- The part is the outer arm of a folding spraying drone: it carries one motor and its propeller.
- Datum: the arm's inner end, x = 0, on its axis.
- Inner neighbour: a metal socket, 20.2 mm bore, from x = 0 to 26.
- Outer neighbour: a plastic motor housing whose slit socket, 20 mm bore, covers x = 256 to 304 and ends there. The rotor's axis stands at x = 341.
- A 2.9 mm tapping screw enters from above at x = 294 and keeps the motor upright.
- Load: 46 N of lift at the rotor's axis.
- A 6 mm cable bundle and cooling air pass along the inside.
- Outdoors, wet, with spray mist.
- Aim for low cost at 24,000 a year.

Lift bends the arm most where it leaves the inner socket: 46 N x 0.315 m = 14.5 N·m. A 20 x 1 mm tube has a section modulus of 270 mm³, so the stress is 54 MPa. 6061-T6 yields near 275 MPa, so strength is no concern.

Carbon tube would be lighter, but this one weighs only 49 g, and aluminium serves the cost aim. It is sawn to 304 mm from stock tube and painted.

The 1 mm wall leaves an 18 mm bore for cable and air, and gives the tapping screw metal to bite. Its 2.3 mm pilot hole goes through the top wall only, 10 mm from the outer end. There the lift has a lever of just 47 mm, so the hole costs no useful strength. The inner end stays plain and unpainted, with 0.1 mm of room all round for adhesive.

The part in FreeCAD (millimetres):

```python
"""Branch, along x with z up. The origin lies on its axis, 102 mm inward of its inner end, the brief's datum."""

import FreeCAD as App
import Part
from FreeCAD import Vector

BRANCH = 443  # origin to the rotor's axis
TUBE_WALL = 1
BRANCH_D, BRANCH_START = 20, 102
TAPPING_PILOT = 2.3
SOCKET_SEAT = -37
TWIST_X = -47

# Drawn along z, then laid along x: this keeps the tube's seam at the bottom, clear of the pilot hole
tube = Part.makeCylinder(BRANCH_D / 2, BRANCH + SOCKET_SEAT - BRANCH_START, Vector(0, 0, BRANCH_START))
tube = tube.cut(Part.makeCylinder(BRANCH_D / 2 - TUBE_WALL, BRANCH))
tube = tube.rotated(Vector(0, 0, 0), Vector(0, 1, 0), 90)

pilot = Part.makeCylinder(TAPPING_PILOT / 2, BRANCH_D, Vector(BRANCH + TWIST_X, 0, 0))

result = tube.cut(pilot)
Part.show(result)
```
